The nose of each pod on our towed vehicle needs a removable cover over its outer side, in two mirrored parts. This is the right-hand one. Crews take it off to reach the frame, and must spot the nose in the water from the ship.

From the pod's tip, along its axis:
- The outside is a half ellipse 215 mm long, then a cylinder of 113 mm radius, flush with a hull that starts at 540 mm.
- Round seats lie under it at 220 mm and 532.5 mm, and can take M4 threads. They will be made to suit your wall.
- On the inboard side it meets a fixed corner piece. That joint is a plane through the tip, which leans 6° and so crosses toward the vehicle's centre line as it runs aft. The corner piece stops 0.5 mm short of that plane, so your edge can lie on it.
- The mirrored part meets it along the outermost line of the pod.

Water presses with 3.4 kPa at 5 knots. Forty a year.

At its aft end the leaning joint lies 540 x tan 6° = 57 mm past the pod's axis. One cover over both sides would wrap 240° there, and could leave neither its form nor the pod. Half of it wraps 120°, and comes off both.

Forty a year suits forming from sheet. I start with 5 mm ASA, because the nose draws deep, and count on 3.5 mm afterwards. ASA stands sunlight, and yellow paint makes it visible.

The edges are trimmed on a router. Half a millimetre is left to the hull, and 0.25 mm on this side of the seam with the mirrored part, so that paint and tolerances don't make the edges ride up.

Four countersunk M4 screws hold it, two into each seat, at 35° and 90° from the seam. Their 9 mm heads lie flush, and leave nothing for a line to catch on. The rows are at 220 mm and 532.5 mm, close to both ends of the straight part.

CAD program (CadQuery, mm):

```python
"""Right nose cover."""

import math
import cadquery as cq

LENGTH = 1800  # tail ends to pod noses
POD_R = 113
SEAM_Z = 1260  # nose covers meet the hull
SEAM_GAP = 0.5
CLEAR = {3: 3.4, 4: 4.5, 5: 5.5, 6: 6.6, 8: 9}
SUNK_HEAD = (9, 2.5)  # ISO 10642 M4
NOSE_LENGTH = 215
COVER_T = 3.5
COVER_LEAN = 6  # the edge between yellow cover and black corner runs aft from the tip at this angle
FORMER_T = 10
COVER_SCREWS = (35, 90)  # degrees from the cover's lengthwise seam; it is two halves
COVER_SCREW_Z = 1267.5


def sin(degrees):
    return math.sin(math.radians(degrees))


def cos(degrees):
    return math.cos(math.radians(degrees))


def polar(r, angle, z=0):
    return (r * cos(angle), r * sin(angle), z)


def half_nose(inset, length):
    """Right half of a pod's nose, its tip at the origin."""
    r = POD_R - inset
    return (
        cq.Workplane("XZ")
        .moveTo(r, -NOSE_LENGTH)
        .ellipseArc(r, NOSE_LENGTH - inset, 0, 90)
        .lineTo(0, -length)
        .lineTo(r, -length)
        .close()
        .revolve(180, (0, 0, 0), (0, -1, 0))
    )


COVER_LENGTH = LENGTH - SEAM_Z - SEAM_GAP
FORMER_SCREW_Z = -NOSE_LENGTH - FORMER_T / 2
COVER_EDGE = cq.Plane(origin=(0, 0, 0), xDir=(0, 1, 0), normal=(cos(COVER_LEAN), 0, sin(COVER_LEAN)))

# x points at the centre line
corner = cq.Workplane(COVER_EDGE).rect(4 * POD_R, 3 * COVER_LENGTH).extrude(3 * POD_R)
seam = (
    cq.Workplane("XZ")
    .workplane(offset=SEAM_GAP / 2)
    .rect(4 * POD_R, 3 * COVER_LENGTH)
    .extrude(-SEAM_GAP)
)
cover = half_nose(0, COVER_LENGTH).cut(half_nose(COVER_T, COVER_LENGTH)).cut(corner).cut(seam)

# For ISO 10642 M4 screws into former and bulkhead
for a in COVER_SCREWS:
    outside = cq.Plane(origin=polar(POD_R, 180 + a), xDir=(0, 0, 1), normal=polar(1, 180 + a))
    cover = (
        cover.copyWorkplane(cq.Workplane(outside))
        .pushPoints([(FORMER_SCREW_Z, 0), (COVER_SCREW_Z - LENGTH, 0)])
        .cskHole(CLEAR[4], SUNK_HEAD[0], 90, depth=COVER_T + 1)
    )

result = cover
```
